- Moves air through a cooler core, from rear to front, turning anticlockwise as seen from the front.
- Datum: the rear end face of the motor's rotor. The rotor is 68 mm across and reaches 32 mm forward; a 16 mm boss sticks out 2.5 mm to the rear. Three M3 threads lie on a 20 mm radius.
- It runs in a round duct, 144 mm in bore at 33 mm in front of the datum and 146.2 mm at 9 mm behind it. Fixed struts begin at the front end of that length.
- Tip gap: at least 1 mm, at most 3 mm.
- 2,600 rpm and 0.14 N·m, in warm air with oil mist, close to mains parts.
- Quantity: 6,000 a year.

At this quantity moulding is the cheap way to get curved blades, and glass-filled, flame-retardant PBT suits warm oily air beside a mains motor.

The diameter is 141 mm, which leaves about 1.5 to 2.5 mm at the tips. Tip speed is 0.0705 × 272 = 19 m/s, so stress from spinning is below 1 MPa and stiffness decides the walls. Blades are 1.2 to 2.8 mm thick along the axis, which is about 0.9 to 2.6 mm square to their surface, thickest in the middle.

There are five blades, each spanning 55° of its 72° share. Seen along the axis they don't overlap, so a plain two-part mould opens straight, without slides.

The hub is a 73 mm cup over the rotor, with a wall of 2.2 mm, up to 3.5 mm in front of the blades, and a 2.5 mm end that the three screws clamp. Its centre hole is bored to 16 mm after moulding, so the rotor's boss centres the impeller truly. The hub is 34 mm long and ends 1.5 mm short of the struts.

The model, in FreeCAD:

```python
"""Impeller."""

from math import cos, radians, sin, tan

import FreeCAD as App
import Part
from FreeCAD import Vector


def polar(r, angle):
    return r * cos(radians(angle)), r * sin(radians(angle))


M3_CLEAR = 3.4
ROTOR_D = 68
ROTOR_BOSS_D, ROTOR_SCREWS = 16, [polar(20, turn) for turn in (0, 120, 240)]
IMPELLER_D = 141
IMPELLER_HUB_D, IMPELLER_H, IMPELLER_END, BLADES = 73, 34, 2.5, 5
BLADE = [(0, 2, 1.2), (-14, 7.5, 2.5), (-28, 14.5, 2.8), (-42, 23, 2.3), (-55, 32, 1.3)]  # angle, height, thickness


def turned(shape, angle):
    return shape.rotated(Vector(0, 0, 0), Vector(0, 0, 1), angle)


def cone(bottom, top, z=0):
    # half a turn keeps the seam away from the blades' edges
    return turned(Part.makeCone(bottom, top, IMPELLER_H, Vector(0, 0, z)), 180)


def vane(inner, outer, stations, ruled=False):
    """A solid through radial sections, each given by its angle and its lower and upper height."""
    sections = []
    for angle, low, high in stations:
        corners = [(inner, low), (outer, low), (outer, high), (inner, high)]
        sections.append(Part.makePolygon([Vector(*polar(r, angle), z) for r, z in corners], True))
    return Part.makeLoft(sections, True, ruled, False, 8)


def blade_shadow():
    """What lies in front of a blade's middle surface, with a ramp beyond each edge."""
    middle = [(8, IMPELLER_H), (2, BLADE[0][1]), *[(angle, z) for angle, z, _ in BLADE], (BLADE[-1][0] - 3, IMPELLER_H)]
    return vane(IMPELLER_HUB_D / 2 - 1, IMPELLER_D / 2 + 3, [(angle, z, IMPELLER_H + 1) for angle, z in middle], ruled=True)


def impeller_moulding():
    """It turns anticlockwise, seen from the front, and draws the air through the core.

    Z points forward from the hub's rear face, which lies 2.5 mm behind the datum, the rotor's end face.
    """
    hub, lean = IMPELLER_HUB_D / 2, IMPELLER_H * tan(radians(1))
    turns = [i * 360 / BLADES for i in range(BLADES)]
    body = cone(hub, hub + lean)

    # in front of each blade the hub's draft is reversed
    front = blade_shadow().common(cone(hub + 2.2 * lean, hub + 1.2 * lean))
    for turn in turns:
        body = body.fuse(turned(front, turn))

    blade = vane(hub - 0.5, IMPELLER_D / 2, [(angle, z - t / 2, z + t / 2) for angle, z, t in BLADE])
    for turn in turns:
        body = body.fuse(turned(blade, turn))

    rotor_space = cone(ROTOR_D / 2 + 0.3, ROTOR_D / 2 + 0.3 + lean, IMPELLER_END)
    rim = [edge for edge in rotor_space.Edges if edge.BoundBox.ZMax < IMPELLER_END + 0.1]
    body = body.cut(rotor_space.makeFillet(1, rim))
    for x, y in ROTOR_SCREWS:
        body = body.cut(Part.makeCylinder(M3_CLEAR / 2, IMPELLER_H, Vector(x, y, 0)))
    return body


result = impeller_moulding().cut(Part.makeCylinder(ROTOR_BOSS_D / 2, IMPELLER_H)).removeSplitter()
Part.show(result)
```
